Under the floor plate of an indoor robot a belt pulley, 82 mm across and 22 mm wide, dips through an opening 36 mm wide and 100 mm long, and needs a cover against things on the floor that could touch the belt from below. From the plate's underside the pulley reaches 9 mm down, and about 4 mm further when its sprung wheel drops; the floor is 68 mm below, and at least 30 mm of that must stay free for sills and ramps. The plate has two M4 threads on the opening's long centre line, 64 mm to either side of its middle, and ten covers are needed a year.

The cover carries no load, so 1.5 mm mild steel is enough, laser cut and bent four times into a shallow top-hat that hangs under the opening.

It is 19 mm deep outside and 17.5 mm inside. The pulley comes down to about 13 mm at most, so some 4 mm stays free, and 49 mm remain to the floor.

The hat is 104 mm long outside and 101 inside, so its walls stand just beyond the 100 mm opening. Its width equals the opening's 36 mm. The two long sides stay open: it guards from below, and a strip with parallel bends is simpler to make than a closed box.

The flanges reach 19 mm beyond the walls and have one 4.5 mm hole each for the M4 screws. The part is painted black.

The model, in CadQuery:

```python
"""Belt pan. It covers the belt where that dips under the chassis, the robot's floor plate.
The origin is on the floor under the robot's middle, with z up: the plate's underside is at z = 68,
and the opening's middle at x = 120, y = 0, with its length along y."""

import cadquery as cq

CHASSIS_TOP = 74
CHASSIS_T = 6
CHASSIS_Z = CHASSIS_TOP - CHASSIS_T
BELT_WINDOW, BELT_WINDOW_X, PAN_SCREW_Y = (36, 100), 120, 64
CLEAR = {3: 3.4, 4: 4.5, 5: 5.5, 6: 6.6, 8: 9}

PAN_SCREWS = [(BELT_WINDOW_X, k * PAN_SCREW_Y) for k in (-1, 1)]
PAN_Z = CHASSIS_Z - 19

w, h = BELT_WINDOW
t, foot = 1.5, 19
right = h / 2 + 2

# A top-hat section, open upwards, with its feet against the chassis
half = [
    (right, PAN_Z),
    (right, CHASSIS_Z - t),
    (right + foot, CHASSIS_Z - t),
    (right + foot, CHASSIS_Z),
    (right - t, CHASSIS_Z),
    (right - t, PAN_Z + t),
]
p = (
    cq.Workplane("YZ")
    .workplane(offset=BELT_WINDOW_X - w / 2)
    .polyline(half + [(-y, z) for y, z in reversed(half)])
    .close()
    .extrude(w)
)

# The bends: inside radius t, outside radius 2 * t
p = (
    p.edges("|X")
    .filter(lambda e: abs(e.Center().y) < right + 1 and PAN_Z + t / 2 < e.Center().z < CHASSIS_Z - t / 2)
    .fillet(t)
)
p = (
    p.edges("|X")
    .edges("<Z or >Z")
    .filter(lambda e: abs(e.Center().y) < right + 1)
    .fillet(2 * t)
)

screw_holes = (
    cq.Workplane("XY", origin=(0, 0, CHASSIS_Z - 2))
    .pushPoints(PAN_SCREWS)
    .circle(CLEAR[4] / 2)
    .extrude(2)
)

result = p.cut(screw_holes)
```
